- Closes the gear room of a winch servo and hangs the servo in its tray.
- Datum: tray's top face z 0, case centre; output axis at y 10.2.
- Tray: opening 41 × 20.5, screws on 9.5 × 49.5.
- Below: lip 17.5 × 37.9 × 1, corners cut 45°, with a 0.6 seal ring; four 2 mm screws on 16 × 36.4 reach z 6.7.
- Bearing 10 × 2.5 on the output axis, z 8.2 to 10.7, up to 140 N radially. Shaft 6 across with a 0.8 O-ring on a 4.9 groove, z 11.1 to 12.15; its spline must show above z 12.5.
- 2 mm pin heads at y −0.4 (z 9.9) and y −10.0 (z 9.8); gears end at z 8.0. Largest wheel: 16.9 across on the output axis, z 2.05 to 5.45.
- Four 1.7 accessory holes on a 16.5 circle; a drum passes above z 18, and its hub, 9.2 across, reaches down to z 13.5 on the output axis.
- Line pulls 48 N at z 22.6. Spray.
- 10,000 yearly.

The bearing, the shaft seal and both pin heads must line up, so one moulding in PBT-GF30 holds all four. The bearing slides into a 10 mm seat in a boss 12.4 mm across, tied to the walls by three ribs. Above it a 6.2 mm bore squeezes the O-ring by 19%, and a 30° lead-in keeps the ring from being cut.

The pin sockets are 2.06 mm, a slip fit, because the pins are already fixed at their feet. Their mouths at z 8.25 leave the gears 0.25 mm of end play.

Ears 2.5 mm thick and 58.6 mm long carry the tray screws in 4.6 mm holes. The accessory holes sit in bosses that end at z 14.4, well under the drum's flange and 1.8 mm clear of its hub. Walls are 1.2 mm, but the seal rebate leaves 0.5 mm outside it. The screw pilots are 7.6 mm deep, so the screws do not bottom. The roof has a shallow label recess.

CAD program (build123d, mm):

```python
"""Top case."""

import math
from collections import namedtuple
from build123d import *

WIDTH, LENGTH, CORNER = 20, 40.4, 0.7
DRAFT, WALL, EDGE, COVE = 0.5, 1.2, 0.3, 0.5
EAR_LENGTH, EAR_THICK, EAR_CORNER = 58.6, 2.5, 2
EAR_HOLE, EAR_PITCH = 4.6, (9.5, 49.5)  # standard servo tray
NOTCH_RADIUS, NOTCH_DEPTH, NOTCH_BLEND = 4.5, 1.5, 3
SHOULDER, STEP, STEP_INSET = 8.9, 0.2, 0.5
ROOF, ROOF_WIDTH, ROOF_RADIUS = 11.2, 17.6, 10.1
ROOF_END, ROOF_SLOPE, ROOF_LEAN, ROOF_BLEND = -15, 1.4, 0.25, 2
LABEL_WIDTH, LABEL_LENGTH, LABEL_CORNER, LABEL_DEPTH = 16.2, 11.8, 0.6, 0.2
LABEL_Y, DIMPLE_D, DIMPLE_DEPTH = -7.7, 2.5, 0.3
PLATFORM, PLATFORM_D, RING, RING_D = 12.3, 13.6, 12.5, 11.6
BOSS_TOP, BOSS_D, BOSS_BORE, BOSS_CIRCLE = 14.4, 3.6, 1.7, 16.5
OUTPUT_Y, SHAFT_HOLE = 10.2, 6.2
ROOM, ROOM_CORNER = WIDTH / 2 - WALL, 2
REBATE_WIDTH = 0.7
REBATE_HEIGHT = 0.46
SCREW_PITCH = (16, 36.4)
SCREW_PILOT = 1.6
PILOT_DEPTH = 7.6
Teeth = namedtuple("Teeth", "module count shift backlash")
FIRST_PINION, SECOND_WHEEL = Teeth(0.3, 14, 0.3, 0.04), Teeth(0.3, 50, -0.3, 0.03)
THIRD_PINION, OUTPUT_WHEEL = Teeth(0.4, 12, 0.4, 0.03), Teeth(0.4, 41, -0.4, 0.05)


def centres(pinion, wheel):
    return pinion.module * (pinion.count + wheel.count) / 2


CENTRE_Y = OUTPUT_Y - centres(THIRD_PINION, OUTPUT_WHEEL)
SECOND_Y = CENTRE_Y - centres(FIRST_PINION, SECOND_WHEEL)
PIN_SLIP = 2.06
PIN_BOSS = 3.6
LEAD_IN = 0.3
END_PLAY = 0.25
SOCKET_TOP = 10.15
FIRST_AT = -2.2
FIRST_STEM = 1.5
FIRST_PINION_FACE = 2.3
THIRD_PINION_FACE = 4.35
THIRD_STEM = 2.05
FIRST_TOP = FIRST_AT + FIRST_STEM
THIRD_AT = FIRST_TOP + FIRST_PINION_FACE
GEARS_TOP = THIRD_AT + THIRD_PINION_FACE + THIRD_STEM
SOCKET_AT = GEARS_TOP + END_PLAY
Bearing = namedtuple("Bearing", "bore outside width")
UPPER_BEARING = Bearing(6, 10, 2.5)
RACE = 0.5
HUB_TOP, SHAFT_PLAY, BEARING_RELIEF = 8.2, 0.2, 0.1
UPPER_BEARING_AT = HUB_TOP
BEARING_SHOULDER = UPPER_BEARING_AT + UPPER_BEARING.width + SHAFT_PLAY
SEAL_LEAD_IN, SEAL_LEAD_ANGLE = 0.35, 30
RIB = 0.8
UP = (Align.CENTER, Align.CENTER, Align.MIN)
CUT = Mode.SUBTRACT


def tan(degrees):
    return math.tan(math.radians(degrees))


def level(height):
    return Plane.XY.offset(height)


def peg(d, root, tip, taper=0, mode=Mode.ADD):
    """A round boss, or the hole that a core pin leaves: d across at its tip, wider toward its root."""
    length = abs(tip - root)
    radii = (d / 2 + length * tan(taper), d / 2)
    with Locations((0, 0, min(root, tip))):
        if taper:
            Cone(*(radii if tip > root else radii[::-1]), length, align=UP, mode=mode)
        else:
            Cylinder(d / 2, length, align=UP, mode=mode)


def socket(d, mouth, floor, lead_in=LEAD_IN):
    """A plain seat with a chamfer at its mouth."""
    peg(d, mouth, floor, mode=CUT)
    peg(d, mouth, mouth + math.copysign(lead_in, floor - mouth), 45, CUT)


def case_outline(grow=0):
    with BuildSketch() as outline:
        RectangleRounded(WIDTH + 2 * grow, LENGTH + 2 * grow, CORNER + grow)
    return outline.sketch


def room_outline(grow=0):
    """The sealed room: its corners are cut off to pass inside the case screws."""
    half = ROOM + grow
    with BuildSketch() as outline:
        Rectangle(2 * half, 2 * (OUTPUT_Y + half))
        chamfer(outline.vertices(), half * (1 - tan(22.5)))
        fillet(outline.vertices(), ROOM_CORNER + grow)
    return outline.sketch


def edges_at(part, height):
    return part.edges().filter_by(lambda e: abs(e.bounding_box().min.Z - height) < 1e-4 and abs(e.bounding_box().max.Z - height) < 1e-4)


def hollow(outline, mouth, floor, taper=DRAFT, cove=COVE):
    """The room that a core leaves, with a radius round its floor."""
    with BuildPart() as room:
        extrude(level(mouth) * outline, floor - mouth, taper=taper)
        fillet(edges_at(room, floor), cove)
    return room.part


def deck(width, start, end, bottom, top):
    """The roof's straight part: width and start hold at the top, and it spreads toward the bottom."""
    with BuildPart() as block:
        for height, wider, longer in ((bottom, ROOF_LEAN, ROOF_SLOPE), (top, 0, 0)):
            with BuildSketch(level(height)), Locations((0, end)):
                Rectangle(width + 2 * wider, end - start + longer, align=(Align.CENTER, Align.MAX))
        loft(ruled=True)
    return block.part


def top_skin():
    """The outer body of the top case, without its ears."""
    with BuildPart() as roof:
        add(deck(ROOF_WIDTH, ROOF_END, OUTPUT_Y, SHOULDER, ROOF))
        with Locations((0, OUTPUT_Y)):
            peg(2 * ROOF_RADIUS, SHOULDER, ROOF, 2)
        fillet(roof.edges().filter_by(lambda e: e.bounding_box().size.Z > 1 and 0 < e.center().Y < OUTPUT_Y - 1), ROOF_BLEND)
        fillet(edges_at(roof, ROOF), EDGE)
        extrude(roof.faces().sort_by(Axis.Z)[0], 2 * EDGE)
        extrude(case_outline(), BOSS_TOP, taper=DRAFT, mode=Mode.INTERSECT)
    with BuildPart() as turret:
        with BuildSketch(level(ROOF - 1)) as plan, Locations((0, OUTPUT_Y)):
            Circle(PLATFORM_D / 2)
            with PolarLocations(BOSS_CIRCLE / 2, 4):
                Circle(BOSS_D / 2)
            fillet(plan.vertices().filter_by(lambda v: min(abs(v.X), abs(v.Y - OUTPUT_Y)) > 0.1), 1)
        extrude(amount=PLATFORM - ROOF + 1)
        with Locations((0, OUTPUT_Y)):
            peg(RING_D, PLATFORM, RING)
            with PolarLocations(BOSS_CIRCLE / 2, 4):
                peg(BOSS_D, PLATFORM, BOSS_TOP)
        fillet(edges_at(turret, BOSS_TOP), EDGE)
        extrude(case_outline(), BOSS_TOP + 1, taper=DRAFT, mode=Mode.INTERSECT)
    with BuildPart() as skin:
        extrude(case_outline(), SHOULDER, taper=DRAFT)
        fillet(edges_at(skin, SHOULDER), EDGE)
        extrude(level(SHOULDER) * case_outline(-STEP_INSET), STEP)
        add(roof.part)
        add(turret.part)
    return skin.part


def ear_plate():
    with BuildPart() as ears:
        with BuildSketch() as plan:
            RectangleRounded(WIDTH, EAR_LENGTH, EAR_CORNER)
            with GridLocations(1, EAR_LENGTH + 2 * (NOTCH_RADIUS - NOTCH_DEPTH), 1, 2):
                Circle(NOTCH_RADIUS, mode=CUT)
            fillet(plan.vertices().filter_by(lambda v: 1 < abs(v.X) < NOTCH_RADIUS), NOTCH_BLEND)
        extrude(amount=EAR_THICK)
        draft(ears.faces().filter_by(lambda face: abs(face.normal_at().Z) < 0.1), Plane.XY, DRAFT)
        with GridLocations(*EAR_PITCH, 2, 2):
            peg(EAR_HOLE, EAR_THICK, 0, DRAFT, CUT)
        fillet(edges_at(ears, EAR_THICK), 0.15)
    return ears.part


ceiling, roof_inside = SHOULDER + STEP - WALL, ROOF - LABEL_DEPTH - WALL
with BuildPart() as attic:
    add(deck(ROOF_WIDTH - 2 * WALL, ROOF_END + WALL / 2, OUTPUT_Y, ceiling, roof_inside))
    with Locations((0, OUTPUT_Y)):
        peg(2 * (ROOM - COVE - 0.1), ceiling, roof_inside, 2)
    extrude(level(ceiling) * room_outline(-COVE), roof_inside - ceiling, taper=1, mode=Mode.INTERSECT)
    fillet(edges_at(attic, roof_inside), EDGE)
with BuildPart() as case:
    add(top_skin())
    add(ear_plate())
    with BuildSketch(level(ROOF)), Locations((0, LABEL_Y)):
        RectangleRounded(LABEL_WIDTH, LABEL_LENGTH, LABEL_CORNER)
    extrude(amount=-LABEL_DEPTH, mode=CUT)
    with Locations((0, LABEL_Y)):
        peg(DIMPLE_D - 2 * DIMPLE_DEPTH, ROOF - LABEL_DEPTH, ROOF - LABEL_DEPTH - DIMPLE_DEPTH, 45, CUT)
        peg(0.8, ROOF - LABEL_DEPTH - DIMPLE_DEPTH, ROOF - LABEL_DEPTH - 0.1, 20)
    with Locations((0, OUTPUT_Y)), PolarLocations(BOSS_CIRCLE / 2, 4):
        peg(BOSS_BORE, BOSS_TOP, ROOF, DRAFT, CUT)

    # Gear room and seal rebate
    add(hollow(room_outline(), 0, ceiling, cove=EDGE), mode=CUT)
    extrude(room_outline(REBATE_WIDTH), REBATE_HEIGHT, mode=CUT)
    add(attic.part, mode=CUT)

    # Bearing boss with its ribs, and the bore in which the shaft seal runs
    with Locations((0, OUTPUT_Y)):
        peg(UPPER_BEARING.outside + 2 * WALL, roof_inside, SOCKET_AT, 2)
        with Locations((0, 0, SOCKET_AT + LEAD_IN)), PolarLocations(ROOM - WALL, 3, 0, 180, endpoint=True):
            Box(3 * WALL, RIB, WALL + LEAD_IN, align=UP)
        socket(UPPER_BEARING.outside, SOCKET_AT, BEARING_SHOULDER)
        peg(UPPER_BEARING.outside - 2 * RACE, BEARING_SHOULDER, BEARING_SHOULDER + BEARING_RELIEF, mode=CUT)
        peg(SHAFT_HOLE, BEARING_SHOULDER, RING, mode=CUT)
        peg(SHAFT_HOLE, BEARING_SHOULDER + BEARING_RELIEF, BEARING_SHOULDER + BEARING_RELIEF + SEAL_LEAD_IN, SEAL_LEAD_ANGLE, CUT)

    # Sockets of the gear pins and pilots of the case screws
    with Locations((0, CENTRE_Y), (0, SECOND_Y)):
        peg(PIN_BOSS + LEAD_IN, roof_inside, SOCKET_AT, 2)
        socket(PIN_SLIP, SOCKET_AT, SOCKET_TOP)
    with GridLocations(*SCREW_PITCH, 2, 2):
        peg(SCREW_PILOT - 0.1, 0, PILOT_DEPTH, DRAFT, CUT)
        peg(SCREW_PILOT, 0, LEAD_IN, 45, CUT)

result = case.part
```
